This plate is the body of a stamping die's sprung stripper, which clamps the strip and pushes it off the punches; it has at least 48.9 mm of height between a hardened pad and the punch holder. From the centre, x along the strip, ten 30.7 mm springs press on it with 17.2 to 24.2 kN in all at (±52, ±92), (±92, ±40) and (0, ±68), the first eight round 16 mm shoulder screws with 18 mm of M12 thread that carry it; 24.04 x 29 mm guide bushings sit at (±95, ±130), and below come the pad's M8 screws at (±112, ±20) and 8 mm dowels at (±98, 0), and balance blocks on M8 screws at (±78, ±102). Punch shanks pass freely: 13 mm at (-55, ±35) and (0, ±35), 32 mm at (-55, 0), and a 95.8 x 51.8 mm oval, long side across, at (55, 0); 20 a year.

The pad touches the strip and guides the punches, so this plate can stay soft. That suits its threads: the screws of the hard pad, the balance blocks and the eight shoulder screws all end here. It is milled from C45, 250 x 305 mm, with through holes wherever possible.

The thickness, 34 mm, takes the 29 mm bushings whole. It also leaves 22 mm of M12 thread under the spring seats for the screws' 18 mm. With the ram up each screw carries 17.2 / 8 = 2.2 kN.

The spring seats are 33 mm wide and 4 mm deep. The two springs at (0, ±68) have no screw inside, so the seat alone keeps their lower ends in place.

Only the bushing and dowel holes need an exact place, and they are jig-ground. The punch openings are about 1 mm wider than the round shanks and 1.1 mm a side wider than the oval, so this plate never competes with the pad for guiding them.

The model, in build123d:

```python
"""Stripper plate."""

import math
from build123d import *

def four(x, y):
    return [(-x, -y), (x, -y), (x, y), (-x, y)]


def two(x, y):
    return [(x, -y), (x, y)]


PITCH = {8: 1.25, 10: 1.5, 12: 1.75, 16: 2, 20: 2.5}
CORE = {8: 6.8, 10: 8.5, 12: 10.2, 16: 14, 20: 17.5}
THREAD = {8: 18, 10: 25, 12: 28, 16: 38, 20: 35}  # depth of full thread
RUNOUT = 2  # pitches of drilled hole under a blind thread
EDGE = 1
FLANGE_R = 26
FLANGE_END_R = 13
FLANGE_HOLE_Y = 35
FLANK = math.asin((FLANGE_R - FLANGE_END_R) / FLANGE_HOLE_Y)
FEED = 55
BORE_PLACE = [(-FEED, 0)]  # station 1
PIERCE_PLACES = two(-FEED, FLANGE_HOLE_Y)
PILOT_PLACES = two(0, FLANGE_HOLE_Y)  # station 2
BLANK_X = FEED  # station 3
PLATE_L = 305
PLATE_W = 250
STRIPPER_T = 34
SMALL_DOWEL_D = 8
DRIVE_FIT = -0.02
PINS = four(95, 130)
PIN_BUSH_D = 24
SHANK_D, BORE_SHANK_D = 13, 32
LOOSE = 1
BOLTS = four(52, 92) + four(92, 40)
DIE_SPRINGS = BOLTS + two(0, 68)
BOLT_THREAD_L = 18
SPRING_HOLE = 32
SPRING_SEAT = 4
BOLT_TAP_DEPTH = SPRING_SEAT + BOLT_THREAD_L + 4
BALANCE_PLACES = four(78, 102)
PAD_SCREWS = four(112, 20)
PAD_DOWELS = [(-98, 0), (98, 0)]
UP = (Align.CENTER, Align.CENTER, Align.MIN)


def slab(width, length, thickness, corner=EDGE):
    """A plate on z = 0 with its upright corners broken."""
    body = Box(width, length, thickness, align=UP)
    chamfer(body.edges().filter_by(Axis.Z), corner)


def on_face(places, z):
    """Places on the underside (z = 0), or on the top face at z."""
    return Locations(*[Location((x, y, z), (0 if z else 180, 0, 0)) for x, y in places])


def holes(places, d, z=0, depth=None):
    with on_face(places, z):
        Hole(d / 2, depth)


def tapped(places, m, z=0, blind=False, depth=None):
    holes(places, CORE[m], z, THREAD[m] + RUNOUT * PITCH[m] if blind else None)
    holes(places, m, z, depth or THREAD[m])


def flange_corners(offset, x=BLANK_X):
    """The flange's outline, grown by offset, as a rhombus of (x, y, corner radius)."""
    r, end = FLANGE_R + offset, FLANGE_END_R + offset
    a, b = r / math.cos(FLANK), r / math.sin(FLANK)
    return [(x + a, 0, r), (x, b, end), (x - a, 0, r), (x, -b, end)]


def prism(corners, height, mode=Mode.SUBTRACT):
    """Extrudes an outline of (x, y, corner radius) up from z = 0."""
    with BuildSketch() as outline:
        Polygon(*[c[:2] for c in corners], align=None)
        for x, y, r in corners:
            if r:
                fillet(outline.vertices().sort_by_distance((x, y, 0))[0], r)
    extrude(outline.sketch, amount=height, mode=mode)


with BuildPart() as plate:
    slab(PLATE_W, PLATE_L, STRIPPER_T)
    prism(flange_corners(LOOSE), STRIPPER_T)
    holes(BORE_PLACE, BORE_SHANK_D + LOOSE)
    holes(PIERCE_PLACES + PILOT_PLACES, SHANK_D + LOOSE)
    holes(PINS, PIN_BUSH_D)
    tapped(BOLTS, 12, STRIPPER_T, depth=BOLT_TAP_DEPTH)
    holes(DIE_SPRINGS, SPRING_HOLE + LOOSE, STRIPPER_T, SPRING_SEAT)
    holes(PAD_DOWELS, SMALL_DOWEL_D + DRIVE_FIT)
    tapped(PAD_SCREWS + BALANCE_PLACES, 8)

result = plate.part
```
